This part closes the outer end of a greased gear hub on a delivery robot, holds the outer wheel bearing and carries the road wheel. It turns with the wheel at up to 116 rpm, in road spray.

Datum: outer face of the hub's ring gear, distances outward.
- Ring gear: 118 mm outside, 96 mm bore open 6 mm deep. On a 106 mm circle it has six M5 clearance holes, for screws into the hub behind, alternating with six M5 threads for the wheel's screws.
- A fixed 72 mm plate inside reaches from -6 to +2.
- Bearing 20 x 42 x 12 starts at +3, with a 0.3 mm shim behind it; its outer ring turns.
- Wheel: 52 mm bore, seat at +8, 5 mm thick there.
- A trim cap leaves room up to +23.
- Loads: 1.26 kN at the bearing, 38 N m to the wheel.
- 40 a year.

Bearing, gear and wheel must share one axis, so the seats are turned on one part, in 6061-T6, and the outside is anodised against the spray.

A 95.95 mm spigot enters the ring gear by 5.5 mm. Its groove has a 93 mm floor, so a 2 mm O-ring is squeezed into 1.5 mm, a quarter. Inside, a 76 mm recess clears the fixed plate by 2 mm all round and 1 mm in front.

The bearing seat is 41.99 mm, a press fit, because this ring turns under the load. It is 12.3 deep to take the shim. A 51.95 mm boss round it centres the wheel, with 5 mm of wall, and a 2.5 mm end closes it, so no outer shaft seal is needed.

The 118 mm flange is 8 thick. Six countersunk holes let the wheel sit flat over the hub's screws, and six plain ones pass the wheel's own.

The model, in FreeCAD:

```python
"""Hub cover. It turns about z, which points outward; the ring gear's outer face, the datum, is at z = 230."""

import math
import FreeCAD as App
import Part
from FreeCAD import Vector


def sin(a):
    return math.sin(math.radians(a))


def cos(a):
    return math.cos(math.radians(a))


def circle(d, angles, x=0, y=0):
    """Points on a circle of diameter d."""
    return [(x + d / 2 * cos(a), y + d / 2 * sin(a)) for a in angles]


STUB_BEARING_Z = 233
HUB_D, HUB_PILOT, HUB_PCD, RING_Z, HUB_FACE = 118, 96, 106, (204, 230), 238
SIX = range(0, 360, 60)
BETWEEN = range(30, 360, 60)
SHIM_T = 0.3
BEARING_SEAT = 41.99
GROOVE_D = 93
GROOVE_W = 2.7
COVER_GROOVE = 226
HUB_COVER = ([(HUB_PILOT - 0.05, 224.5), (HUB_PILOT - 0.05, RING_Z[1]), (HUB_D, RING_Z[1]), (HUB_D, HUB_FACE), (51.95, HUB_FACE), (51.95, 248.5)],
             [(76, 224.5), (76, STUB_BEARING_Z), (BEARING_SEAT, STUB_BEARING_Z), (BEARING_SEAT, STUB_BEARING_Z + 12 + SHIM_T),
              (35, STUB_BEARING_Z + 12 + SHIM_T), (35, 246), (0, 246)])
CLEAR = {3: 3.4, 4: 4.5, 5: 5.5, 6: 6.6, 8: 9}


def on_face(z, spots):
    return [Vector(x, y, z) for x, y in spots]


def drill(shape, places, d, depth):
    """Flat-ended holes that go down from each place."""
    return shape.cut([Part.makeCylinder(d / 2, depth, p - Vector(0, 0, depth)) for p in places])


def countersink(shape, places, size, depth):
    shape = drill(shape, places, CLEAR[size], depth)
    r = 1.12 * size
    return shape.cut([Part.makeCone(0, r, r, p - Vector(0, 0, r)) for p in places])


def lathe_outline(outside, inside, edge=0.5):
    """Half section (radius, z) of a turned piece, with a lead-in chamfer on each square outer corner."""
    corners = [Vector(d / 2, 0, z) for d, z in outside + [(0, outside[-1][1])] + inside[::-1]]
    points = []
    for before, here, after in zip(corners[-1:] + corners, corners, corners[1:] + corners[:1]):
        a, b = here - before, after - here
        size = min(edge, round(0.3 * min(a.Length, b.Length), 1))
        a.normalize()
        b.normalize()
        if here.x and b.cross(a).y > 0.99:
            points += [here - a * size, here + b * size]
        else:
            points.append(here)
    return [(p.x, p.z) for p in points]


def spin(points):
    """Revolves a half section (radius, z) about z."""
    section = [Vector(r, 0, z) for r, z in points]
    face = Part.Face(Part.makePolygon(section + section[:1]))
    return face.revolve(Vector(0, 0, 0), Vector(0, 0, 1), 360)


def shaft_groove(shape, z, root, width):
    return shape.cut(spin([(root / 2, z), (root / 2 + 3, z), (root / 2 + 3, z + width), (root / 2, z + width)]))


def make_hub_cover():
    cover = spin(lathe_outline(*HUB_COVER))
    cover = shaft_groove(cover, COVER_GROOVE, GROOVE_D, GROOVE_W)
    cover = countersink(cover, on_face(HUB_FACE, circle(HUB_PCD, SIX)), 5, HUB_FACE - RING_Z[1])
    cover = drill(cover, on_face(HUB_FACE, circle(HUB_PCD, BETWEEN)), CLEAR[5], HUB_FACE - RING_Z[1])
    return cover.removeSplitter()


result = make_hub_cover()
Part.show(result)
```
